Needed: 600,000 a year, three to each drive shaft. Each turns on an arm of a spider and rolls along a straight track in a housing, passing torque between them.

- Track: 31.15 mm wide, with hollow flanks of 17 mm radius across their height.
- Needle ring on the arm: 22.5 mm outside, needles 11.8 mm long.
- Room along the arm: 14.15 mm between a shoulder and a stop, a round lip of 23.4 mm diameter. The roller must be free to shift 3.55 mm there while it turns.
- The arm leans up to 23 degrees in the track.
- Load: 19.5 kN on one flank, either way.
- Grease, -40 to 120 °C.

The arm leans while the track stays straight, so the outside is a slice of a sphere: it rolls and tilts without riding on an edge. At 31 mm it has 0.15 mm of play in the track, and its 15.5 mm radius inside the flank's 17 mm keeps the contact near the middle.

A width of 10.5 mm leaves 3.65 mm of the room free for shifting, only 0.1 mm more than needed, so the roller must not get wider. The 22.55 mm bore gives the needles 0.05 mm of play. The wall is then 4.2 mm at the middle and about 3.4 mm just inside the chamfers, an even section that hardens without much distortion. Chamfers of 0.3 mm help it over the needles. They open the bore's mouth to 23.15 mm, which the 23.4 mm stop still catches, so they must not grow.

Both surfaces are rolled on under 19.5 kN, so it is bearing steel 100Cr6 right through: turned from tube, hardened, ground outside and in.

The part in FreeCAD (millimetres):

```python
"""Roller."""

import FreeCAD as App
import Part
from FreeCAD import Vector

ROLLER_D, ROLLER_W, ROLLER_BORE, ROLLER_CHAMFER = 31, 10.5, 22.55, 0.3

slab = Part.makeCylinder(ROLLER_D, ROLLER_W, Vector(0, 0, -ROLLER_W / 2))
bore = Part.makeCylinder(ROLLER_BORE / 2, 2 * ROLLER_W, Vector(0, 0, -ROLLER_W))

roller = Part.makeSphere(ROLLER_D / 2).common(slab).cut(bore)
rims = [
    edge
    for face in roller.Faces
    if isinstance(face.Surface, Part.Plane)
    for edge in face.Edges
]
roller = roller.makeChamfer(ROLLER_CHAMFER, rims)

result = roller
Part.show(result)
```
